- Last gear of a leg's lift joint. It raises the thigh and forms the axle on which the thigh turns.
- Datum: middle plane of the hip link, positive towards the thigh's inner plate.
- Bearings in the hip link: bore 6 mm, inner faces at ±11.5, outer plate faces at ±14.
- Driving pinion: 18 teeth, module 0.5, 20 degrees, from 1.5 to 8.5, its axis 16.5 mm away.
- Thigh plates: one from 9 to 11, centred by a 7.02 mm hole; the other begins at -15.
- Sensor: bore 8 mm with a flat 3.6 mm from the axis, from -10.9 to -6.4.
- From -5.2 to -0.7 another wheel passes 4.5 mm from the axis.
- Torque 2.75 N m with the motor stalled.
- Greased, indoors, battery-free robot under 2.8 kg, so weight counts. Twelve a year.

The torque has to get from the teeth into the thigh, and the shortest way is a gear with the thigh plate screwed to its face. Gear and axle are one piece of 42CrMo4, so there is no joint between them to slip. The centres give 48 teeth, 7 mm wide.

Four M2 threads on a 7 mm radius take 2.75 / (4 × 0.007) = 98 N each. The 19 mm face holds the plate at 9, and a 7 mm shoulder centres it. The far plate is held by an M2.5 screw in the axle's end.

The axle is 8 mm with a flat for the sensor, which leaves 0.5 mm to the wheel that passes beside it. The 6 mm journals have 0.1 mm of play at each shoulder.

Steel is heavy, so a ring 3.5 mm deep, four 5.5 mm holes and a 4 mm bore in the axle take weight out. Four millimetres of web remain for the threads. The piece is turned, milled, hobbed and tapped in a jig.

The model, in CadQuery:

```python
"""Lift gear. One piece with the lift axle; the thigh's gear plate is screwed to its face, the window plate to its far end."""

import math
import cadquery as cq

SHEET = 2
LEAD_IN = 0.3
PITCH = {2: 0.4, 2.5: 0.45, 3: 0.5, 4: 0.7}
TAP_DEPTH, DRILL_DEPTH = 6, 7.5
POT_T = 4.5
POT_BORE = 8
POT_FLAT = 3.6
LIFT_TEETH, MODULE, ANGLE, BACKLASH = 48, 0.5, 20, 0.03


def tip_d(teeth):
    return MODULE * (teeth + 2)


AXLE_D = 6
SHOULDER_D = 7
AXLE_FLANGE = 0.5
AXLE_PLAY = 0.1
LINK_GAP, STAGGER = 24, 3  # between a link's plates; the thigh's offset from the hip link
INNER = LINK_GAP / 2
OUTER = INNER + SHEET
LIFT_SCREW_R, LIFT_FACE_D, AXLE_HOLE_D, AXLE_HOLE_L = 7, 19, 4, 18
GEAR_HOLE_D = 5.5
RECESS_R = 7.25
RECESS_W = 6
RECESS_DEPTH = 3.5
AXLE_FACE = INNER - AXLE_FLANGE
AXLE_END = AXLE_FACE - AXLE_PLAY
NEAR_FROM = 1.5
NEAR_TO = 8.5
POT_FROM = -AXLE_FACE + 0.6
POT_TO = POT_FROM + POT_T
LIFT_GEAR = [(AXLE_D, -INNER - STAGGER, -AXLE_END), (SHOULDER_D, -AXLE_END, POT_FROM), (POT_BORE, POT_FROM, NEAR_FROM), (tip_d(LIFT_TEETH), NEAR_FROM, NEAR_TO),
             (LIFT_FACE_D, NEAR_TO, INNER - STAGGER), (SHOULDER_D, INNER - STAGGER, AXLE_END), (AXLE_D, AXLE_END, OUTER)]


def sin(degrees):
    return math.sin(math.radians(degrees))


def cos(degrees):
    return math.cos(math.radians(degrees))


def polar(radius, angle):
    return radius * cos(angle), radius * sin(angle)


LIFT_SCREWS, LIFT_HOLES = [polar(LIFT_SCREW_R, 45 + 90 * k) for k in range(4)], [polar(RECESS_R, 90 * k) for k in range(4)]


def outline(steps):
    """The (radius, z) corners of a stepped piece, with a lead-in on each outer corner that stands more than 0.6 mm above the next step."""
    points = []
    for k, (d, start, end) in enumerate(steps):
        r = d / 2
        before, after = (steps[j][0] / 2 if 0 <= j < len(steps) else 0 for j in (k - 1, k + 1))
        lead = [min(LEAD_IN, (end - start) / 4) if r - other > 2 * LEAD_IN else 0 for other in (before, after)]
        points += [(r - lead[0], start), (r, start + lead[0]), (r, end - lead[1]), (r - lead[1], end)]
    return list(dict.fromkeys(points))


def turned(steps):
    """A stepped piece, revolved about z."""
    points = outline(steps) + [(0, steps[-1][2]), (0, steps[0][1])]
    return cq.Workplane("XZ").polyline(points).close().revolve(360, (0, 0, 0), (0, 1, 0))


def tooth_gaps(teeth, start, end):
    """The gaps of an involute spur gear that has a tooth on +x."""
    pitch_r, step = MODULE * teeth / 2, 360 / teeth
    base_r, root_r, out_r = pitch_r * cos(ANGLE), pitch_r - 1.25 * MODULE, pitch_r + 1.1 * MODULE

    def involute(r):
        angle = math.acos(base_r / r)
        return math.degrees(math.tan(angle) - angle)

    def half_gap(r):
        return step / 4 + math.degrees(BACKLASH / 2 / pitch_r) + involute(r) - involute(pitch_r)

    mid_r = (root_r + out_r) / 2
    gap = (
        cq.Workplane("XY", origin=(0, 0, start))
        .moveTo(*polar(root_r, -half_gap(root_r)))
        .threePointArc(polar(mid_r, -half_gap(mid_r)), polar(out_r, -half_gap(out_r)))
        .threePointArc((out_r, 0), polar(out_r, half_gap(out_r)))
        .threePointArc(polar(mid_r, half_gap(mid_r)), polar(root_r, half_gap(root_r)))
        .close()
        .extrude(end - start)
        .val()
    )
    return cq.Workplane("XY").polarArray(0, step / 2, 360, teeth).eachpoint(lambda loc: gap.moved(loc))


def flat_cut(flat, start, end):
    """What the mill takes off a shaft for a flat on +x."""
    return cq.Workplane("XY", origin=(flat, 0, start)).box(POT_BORE, POT_BORE, end - start, centered=(False, True, False))


def tapped(size, depth=TAP_DEPTH, drilled=DRILL_DEPTH):
    """A blind tapped hole that runs down from z = 0."""
    drill = cq.Workplane("XY").circle((size - PITCH[size]) / 2).extrude(-drilled)
    return cq.Workplane("XY").circle(size / 2).extrude(-depth).union(drill)


recess = (
    cq.Workplane("XY", origin=(0, 0, NEAR_FROM))
    .circle(RECESS_R + RECESS_W / 2)
    .circle(RECESS_R - RECESS_W / 2)
    .extrude(RECESS_DEPTH)
)

result = (
    turned(LIFT_GEAR)
    .cut(tooth_gaps(LIFT_TEETH, NEAR_FROM, NEAR_TO))
    .cut(flat_cut(POT_FLAT, POT_FROM, POT_TO))
    .copyWorkplane(cq.Workplane("XY", origin=(0, 0, OUTER)))
    .pushPoints(LIFT_SCREWS)
    .hole(2)
    .pushPoints(LIFT_HOLES)
    .hole(GEAR_HOLE_D)
    .cut(recess)
    .pushPoints([(0, 0)])
    .hole(AXLE_HOLE_D, AXLE_HOLE_L)
    .cut(tapped(2.5).rotate((0, 0, 0), (1, 0, 0), 180).translate((0, 0, LIFT_GEAR[0][1])))
)
```
